This hollow shaft carries a joint's motor magnets and drives its strain wave gear at up to 4,000 rpm and 1.5 N m. Zero is the front face of the front bearing; plus is rearwards.

The wave generator, bore 24, sits from -9.6 to 0 and pushes up to 95 N either way. The front bearing is 25 x 32 x 4. The magnet ring, bore 27, lies from 4.9 to 14.9. A 0.5 mm brake disc floats at 18.45 to 18.95; its hexagonal hole is 27.7 mm across flats, with the corners cut at 30.4 mm, and it goes on over the rear bearing. That bearing, 20 x 27 x 4, starts at 19.8. An encoder hub clamps it, with a 20.016 mm bore for 1.4 mm and then M20 x 0.5 for 3.4 mm.

A slow tube runs inside: 16 mm across at the front, 16.9 mm from 19.6 on. A 22 mm seal, 3 mm wide, rides in the shaft at -7.9 to -4.9. Nothing may pass 28.9.

Torque stresses the shaft little: 1.5 N m in the 24/22 mm section under the wave generator gives about 2 MPa. The press fit there does far more: 0.03 mm of interference squeezes the 1 mm wall to about 230 MPa, and to 320 MPa at the seat's upper limit of 24.042 mm. Tempered 42CrMo4 yields at about 750 MPa, so it holds. Fits decide the material. I turn tempered 42CrMo4 and grind the gear's seat and both journals in one set-up, so they share an axis.

Diameters step up from both ends to a 30 mm collar, so each piece slides on from its own side. The wave generator's seat is 24.03 mm for a press fit, and the journals are k5. The magnet ring has 0.04 mm of play for its adhesive and stops on the collar.

The collar's last 2.5 mm is milled to a hexagon 27.5 mm across flats, just larger than the 27 mm rear bearing, so the disc passes over that bearing. The rear journal runs on behind the bearing to centre the encoder hub, followed by a relief and the thread.

Inside, a 22 mm pocket takes the seal. The bore is 21 mm under the magnets to save mass, and 17.5 mm at the rear, 0.3 mm clear of the tube's largest part.

The model, in build123d:

```python
"""Rotor shaft.

It stands on z = 0, its front end, which lies 8.1 mm ahead of the front bearing's front face, the brief's zero; +z is rearwards.
Constants that end in _Z count from the actuator's output face, 18 mm ahead of the shaft.
"""

from build123d import *

EDGE = 0.2  # broken edge
LEAD_IN = 0.3  # chamfer of pilots and seats
PRESS = 0.03
BOND = 0.04  # play of bonded seats
K5 = 0.006  # bearing journals, ISO 286 k5


def spaced(count, first=0):
    return [first + k * 360 / count for k in range(count)]


TRACK_D = 16
CAM_BORE = 24
STACK = 10
STACK_Z = 31
ROTOR_BORE = 27
FRONT_BEARING = (25, 32, 4)  # 6705: bore, outside, width
REAR_BEARING = (20, 27, 4)  # 6704
BEARING_RING_T = 1.15
TUBE_SEAL = (TRACK_D, 22, 3)
SHAFT_Z, SHAFT_L, SHAFT_BORE = 18, 36.3, 17.5
HOLLOW_D, HOLLOW_L, TUBE_SEAL_FLOOR = 21, 26, 3.2  # wider bore under the motor
FRONT_BEARING_Z, REAR_BEARING_Z, JOURNAL_LEAD_IN, JOURNAL_SETBACK = 26.1, 45.9, 0.5, 0.1
COLLAR_D, COLLAR_L, HEX_FLATS, HEX_L = 30, 4.5, 27.5, 2.5  # stops the magnet ring; its hexagon drives the brake disc
REAR_JOURNAL_L, RELIEF_W, RELIEF_D = 5.2, 0.9, 19.3  # the journal runs on behind the bearing and centres the encoder hub
FRONT_JOURNAL = (FRONT_BEARING_Z + JOURNAL_SETBACK - SHAFT_Z, FRONT_BEARING_Z + FRONT_BEARING[2] - SHAFT_Z)
COLLAR = (STACK_Z + STACK - SHAFT_Z, STACK_Z + STACK + COLLAR_L - SHAFT_Z)
REAR_JOURNAL = (REAR_BEARING_Z - SHAFT_Z, REAR_BEARING_Z - SHAFT_Z + REAR_JOURNAL_L)
REAR_SHOULDER_D = REAR_BEARING[0] + 2 * BEARING_RING_T
SHAFT_OUTSIDE = [
    (CAM_BORE + PRESS, 0, LEAD_IN), (CAM_BORE + PRESS, FRONT_JOURNAL[0]), (FRONT_BEARING[0] + K5, FRONT_JOURNAL[0] + JOURNAL_LEAD_IN), (FRONT_BEARING[0] + K5, FRONT_JOURNAL[1]),
    (ROTOR_BORE - BOND, FRONT_JOURNAL[1], EDGE), (ROTOR_BORE - BOND, COLLAR[0]), (COLLAR_D, COLLAR[0], EDGE), (COLLAR_D, COLLAR[1], LEAD_IN),
    (REAR_SHOULDER_D, COLLAR[1]), (REAR_SHOULDER_D, REAR_JOURNAL[0]), (REAR_BEARING[0] + K5, REAR_JOURNAL[0]), (REAR_BEARING[0] + K5, REAR_JOURNAL[1]),
    (RELIEF_D, REAR_JOURNAL[1]), (RELIEF_D, REAR_JOURNAL[1] + RELIEF_W), (REAR_BEARING[0], REAR_JOURNAL[1] + RELIEF_W), (REAR_BEARING[0], SHAFT_L, LEAD_IN)]
SHAFT_INSIDE = [
    (TUBE_SEAL[1], 0, LEAD_IN), (TUBE_SEAL[1], TUBE_SEAL_FLOOR), (HOLLOW_D, TUBE_SEAL_FLOOR), (HOLLOW_D, HOLLOW_L, -0.5),
    (SHAFT_BORE, HOLLOW_L, EDGE), (SHAFT_BORE, SHAFT_L, EDGE)]


def section(outside, inside):
    """Half section between two contours, with its chamfers and radii, ready to revolve about z."""
    corners = outside + inside[::-1]
    with BuildSketch() as sketch:
        Polygon(*[(d / 2, z) for d, z, *_ in corners], align=None)
        for d, z, size in (corner for corner in corners if len(corner) == 3):
            vertex = sketch.vertices().sort_by_distance((d / 2, z))[0]
            chamfer(vertex, size) if size > 0 else fillet(vertex, -size)
    return Plane.XZ * sketch.sketch


flat, top = HEX_FLATS / 2, COLLAR[1]
with BuildPart() as shaft:
    revolve(section(SHAFT_OUTSIDE, SHAFT_INSIDE), Axis.Z)  # M20 x 0.5 at the rear end
    for angle in spaced(6):  # the flats, each with its lead-in
        with BuildSketch(Plane.XZ.rotated((0, 0, angle))):
            Polygon((flat, top - HEX_L), (COLLAR_D, top - HEX_L), (COLLAR_D, top), (flat - LEAD_IN, top), (flat, top - LEAD_IN), align=None)
        extrude(amount=COLLAR_D / 2, both=True, mode=Mode.SUBTRACT)

result = shaft.part
```
